A small garden robot car hangs each of its four wheel motors under a flat deck, and this part joins motor to deck; 48 are needed a year. Measured from the lower edge of the deck's side, two M3 bolts pass down through the deck 11 mm inboard and 42 mm apart, and the motor's axis lies 22 mm below, midway between them and square to the edge. The motor has a 37 mm gearbox face and an M14 × 1 neck 12 mm long that points outward and takes a 1 mm washer and a 2.5 mm nut; the part itself must stay inside the deck's edge, since the wheel runs 3 mm outside it, and it carries 45 N upward at the wheel's middle, 14 mm outside that edge, among wet soil.

The neck and its nut already hold the motor, so I only need a wall to clamp and a foot to bolt. One sheet with one bend gives both: 1.5 mm DC01, laser-cut, folded and zinc plated against the wet.

The wheel's 45 N acts 14.75 mm from the middle of the wall, which is 664 N·mm. Beside the 14.3 mm neck hole the wall is 31.6 mm wide, so 17.3 mm of steel remains and sees about 100 MPa, even without help from the clamped gearbox face. DC01 yields at 140 MPa or more.

The foot is 54 mm long and 18 mm deep, which surrounds both bolts. Below the bend the wall tapers to a 12 mm radius round the neck, leaving 4.8 mm of metal under the hole.

CAD program (FreeCAD, mm):

```python
"""Motor bracket. Origin: the middle of the deck's lower edge; the foot lies at -x, the web hangs at -z."""

import math
import FreeCAD as App
import Part
from FreeCAD import Vector

M3_CLEAR = 3.4
TYRE_D = 70
AXLE_Z = TYRE_D / 2
DECK_UNDER = 57
BRACKET_T, BRACKET_R, BRACKET_W, BRACKET_FOOT, BRACKET_NOSE_R = 1.5, 1.5, 54, 18, 12
BRACKET_HOLE, BRACKET_BOLT_IN, BRACKET_BOLT_PITCH, BRACKET_SHOULDER = 14.3, 11, 42, 9
BRACKET_DROP = DECK_UNDER - AXLE_Z


def bracket_tangent():
    """Where the bracket's slanted edge meets its round nose, as (y, z)."""
    across, up = BRACKET_W / 2, BRACKET_DROP - BRACKET_SHOULDER
    angle = math.atan2(up, across) - math.acos(BRACKET_NOSE_R / math.hypot(across, up))
    return BRACKET_NOSE_R * math.cos(angle), BRACKET_NOSE_R * math.sin(angle) - BRACKET_DROP


# The bent sheet, seen from the side
drop = BRACKET_DROP + BRACKET_NOSE_R
y0 = -BRACKET_W / 2
bend = BRACKET_R + BRACKET_T
outer_mid = -bend + bend * math.sqrt(0.5)
inner_mid = -bend + BRACKET_R * math.sqrt(0.5)
side = Part.Wire([
    Part.makeLine(Vector(0, y0, -drop), Vector(0, y0, -bend)),
    Part.Arc(Vector(0, y0, -bend), Vector(outer_mid, y0, outer_mid), Vector(-bend, y0, 0)).toShape(),
    *Part.makePolygon([
        Vector(-bend, y0, 0),
        Vector(-BRACKET_FOOT, y0, 0),
        Vector(-BRACKET_FOOT, y0, -BRACKET_T),
        Vector(-bend, y0, -BRACKET_T),
    ]).Edges,
    Part.Arc(Vector(-bend, y0, -BRACKET_T), Vector(inner_mid, y0, inner_mid), Vector(-BRACKET_T, y0, -bend)).toShape(),
    *Part.makePolygon([
        Vector(-BRACKET_T, y0, -bend),
        Vector(-BRACKET_T, y0, -drop),
        Vector(0, y0, -drop),
    ]).Edges,
])
bracket = Part.Face(side).extrude(Vector(0, BRACKET_W, 0))

# The outline, seen from the front
y, z = bracket_tangent()
outline = Part.Wire([
    *Part.makePolygon([
        Vector(0, y, z),
        Vector(0, BRACKET_W / 2, -BRACKET_SHOULDER),
        Vector(0, BRACKET_W / 2, 0),
        Vector(0, -BRACKET_W / 2, 0),
        Vector(0, -BRACKET_W / 2, -BRACKET_SHOULDER),
        Vector(0, -y, z),
    ]).Edges,
    Part.Arc(Vector(0, -y, z), Vector(0, 0, -drop), Vector(0, y, z)).toShape(),
])
bracket = bracket.common(Part.Face(outline).extrude(Vector(-BRACKET_FOOT, 0, 0)))

# The motor's hole and the two bolt holes
holes = [Part.makeCylinder(BRACKET_HOLE / 2, BRACKET_FOOT, Vector(-BRACKET_FOOT, 0, -BRACKET_DROP), Vector(1, 0, 0))]
for bolt_y in (-BRACKET_BOLT_PITCH / 2, BRACKET_BOLT_PITCH / 2):
    holes.append(Part.makeCylinder(M3_CLEAR / 2, BRACKET_T, Vector(-BRACKET_BOLT_IN, bolt_y, -BRACKET_T)))

result = bracket.cut(holes).removeSplitter()
Part.show(result)
```
